The elbow motor of our painting robot sticks out of its barrel and needs a cover, IP54, on a 1.5 mm gasket that is squeezed to 1.2 mm. Datum is the barrel's faced rim, on the motor's axis.

The rim is 151 mm outside and 122 mm inside. It has four M5 threads, 10 mm deep, on a 135 mm circle at 45° to the vertical. The motor body is 80 mm square and ends 10 mm past the rim; its round rear end, 67 mm across, goes on to 30 mm. The body's corners are notched, so that it reaches no more than 48 mm from the axis, and two plugs on its upper side stand up 11 mm and end 8 mm past the rim. The cover rides on the arm, so keep it light, but it will get knocked by workpieces. Overspray is wiped off every shift, so avoid ledges and sharp edges. We build 300 a year and have no steel dies.

A356 is light and casts well in sand, and one pattern with a core box is affordable for 300 a year. The cover is a round cup, 150 mm across at the rim and 44 mm high, with walls of about 5 mm to take knocks. The sides lean in by 2° so that the pattern draws. A 26 mm radius leads into the crown, which leaves no sharp edge there for the cloth.

The motor's end sets the height: 44 mm leaves 10 mm between it and the crown. A cup of 72 mm would stand 38 mm clear, and weigh nearly 0.2 kg more for nothing.

At the rim the opening narrows to 122 mm, like the barrel's; only the four screw bosses reach 5 mm further in, and they clear the motor's notched corners by 11 mm. That makes a broad land for the gasket, and only this face and the screw seats are machined.

The screws lie within the outline, so each stands in a niche in the wall with its seat 10 mm above the rim. An M5 × 20 then reaches 8.8 mm into the 10 mm thread. The niches are open to the outside and can be wiped. Square edges would catch the cloth where they break through the wall and the crown, so these are rounded to 1.5 mm. A 1 mm radius runs round each niche's floor.

The model, in CadQuery:

```python
"""Cover of the elbow motor (motor 3). Its gasket face lies on z = 0, 1.2 mm outside the barrel's rim, and z runs outward along the motor's axis."""

import math
import cadquery as cq

DRAFT = 1.5
STOCK = 3  # on cast faces that are machined
CLEARANCE = 5.5
COUNTERBORE = 10
WALL = 5
CUP_SEAT = 10
ELBOW_BARREL_INSIDE = 122

D = 150
HIGH = 44  # leaves 10 mm over the motor's end
EDGE = 26
SCREW_CIRCLE = 135


def at_screws(body):
    spots = cq.Workplane("XY").polarArray(SCREW_CIRCLE / 2, 45, 360, 4)
    return spots.eachpoint(lambda place: body.val().moved(place))


def scallop(low, high, grow):
    """A drafted niche at a screw, open toward the rim."""
    sketches = []
    for z in (low, high):
        r = COUNTERBORE / 2 + 1.5 + grow + (z - low) * math.tan(math.radians(DRAFT))
        sketch = cq.Sketch().push([(10, 0)]).rect(2 * r + 20, 2 * r).reset().vertices().fillet(r - 0.5)
        sketches.append(sketch.moved(cq.Location(cq.Vector(0, 0, z))))
    return cq.Workplane("XY").placeSketch(*sketches).loft(ruled=True)


# The skin narrows to its rounded end
top_radius = D / 2 - (HIGH + STOCK) * math.tan(math.radians(2))
skin = (
    cq.Workplane("XZ")
    .polyline([(0, -STOCK), (D / 2, -STOCK), (top_radius, HIGH), (0, HIGH)])
    .close()
    .revolve(360, (0, 0), (0, 1))
    .edges(">Z")
    .fillet(EDGE)
)

# Leaves stock on each screw's seat, and rounds the niches' floors and their edges in the skin
niches = at_screws(scallop(CUP_SEAT + 1.5, HIGH + 1, 0).faces("<Z").edges().fillet(1))
surface = skin.shells().val()


def in_skin(edge):
    """Whether an edge is where a niche breaks through the skin."""
    middle = cq.Vertex.makeVertex(*edge.positionAt(0.5).toTuple())
    return middle.distance(surface) < 0.01 and min(middle.distance(n) for n in niches.vals()) < 0.01


scalloped = skin.cut(niches).edges().filter(in_skin).fillet(1.5)

# The room inside, with a boss left around each screw
r = D / 2 - WALL
room = (
    cq.Workplane("XZ")
    .polyline(
        [
            (0, -STOCK),
            (ELBOW_BARREL_INSIDE / 2, -STOCK),
            (ELBOW_BARREL_INSIDE / 2, 5),
            (r - 0.5, 12),
            (r - HIGH * 0.035, HIGH - WALL),
            (0, HIGH - WALL),
        ]
    )
    .close()
    .revolve(360, (0, 0), (0, 1))
    .edges(cq.selectors.NearestToPointSelector((0, 0, 12)))
    .fillet(3)
    .edges(">Z")
    .fillet(EDGE - WALL)
    .cut(at_screws(scallop(-10, HIGH, WALL - 0.5)))
)

# The gasket face and the screws' seats are machined
result = (
    scalloped.cut(room)
    .cut(cq.Workplane("XY").circle(D).extrude(-2 * STOCK))
    .copyWorkplane(cq.Workplane("XY", origin=(0, 0, CUP_SEAT + 1.5)))
    .polarArray(SCREW_CIRCLE / 2, 45, 360, 4)
    .cboreHole(CLEARANCE, COUNTERBORE, 1.5)
)
```
